- Joins flat steel bars to a bell crank in a circuit breaker's linkage. Three joints connect the long bars and one the drive links; all four use the same pin.
- Stack: crank 10 mm thick in the middle, a 5 mm bar on each side, 20.6 mm over the outer faces. There is 0.3 mm of air between crank and bar.
- Bores: 12 mm in all three, plain steel without bushes.
- Worst load: 5.0 kN at the drive links' joint, from both links into the crank.
- Motion: 15 degrees at the long bars and 22 at the drive links, 10,000 operations, greased.
- Fitting: pushed in from one side through a slot 30 mm wide in the beam; the far end is then reached from below at an angle. It must come out again for service.
- 4,800 a year, used indoors.

Pushed in from one side and removable: that suggests a clevis pin with a head at one end and an E-clip at the other. The head, 15 mm across and 2 mm thick, passes the 30 mm slot easily. From head to clip groove are 20.8 mm, so the 20.6 mm stack keeps 0.2 mm of float and can't bind.

The shank is 11.95 mm, 0.05 mm under the bores. At 5.0 kN it is cut in two places: 5,000 / (2 x 112) = 22 MPa. Bending between crank and bars adds 2,500 x 5.3 / 168 = 79 MPa. Both are low; wear decides the material. The pin turns in bare steel under 5,000 / (11.95 x 10) = 42 MPa, so it is 42CrMo4, turned, hardened to 45 HRC, ground and phosphated.

The clip's groove goes down to 8 mm, but lies outside the bars, where the pin carries no load.

The part in FreeCAD (millimetres):

```python
"""Bar pin."""

import FreeCAD as App
import Part
from FreeCAD import Vector

RUN = 0.05
FLOAT = 0.2
BAR_T = 5
BAR_GAP = 5.3
PIN_D = 12


def turned(start, *steps, edge=0.3):
    """A turned piece along z: from start, each step is (diameter, up to z). edge chamfers its ends."""
    points, z = [], start
    for diameter, end in steps:
        points += [(diameter / 2, z), (diameter / 2, end)]
        z = end
    first, last = points[0][0], points[-1][0]
    points = [(first - edge, start), (first, start + edge), *points[1:-1], (last, z - edge), (last - edge, z)]
    points = [(0, start), *points, (0, z)]
    profile = Part.makePolygon([Vector(x, 0, height) for x, height in points + points[:1]])
    return Part.Face(profile).revolve(Vector(0, 0, 0), Vector(0, 0, 1), 360)


CLIPS = {4: (9, 0.7), 6: (12, 0.7), 8: (16, 1), 10: (20, 1.2), 12: (23, 1.3)}  # DIN 6799: groove, outside, thickness


def clip_end(diameter, groove, z, land=1.5):
    """The steps of a shaft's end with an E-clip's groove from z."""
    return (diameter, z), (groove, z + CLIPS[groove][1] + 0.05), (diameter, z + CLIPS[groove][1] + land)


diameter = PIN_D
groove = 8
grip = 2 * (BAR_GAP + BAR_T) + FLOAT
head = 2
play = RUN

pin = turned(-head, (diameter + 3, 0), *clip_end(diameter - play, groove, grip))

result = pin
Part.show(result)
```
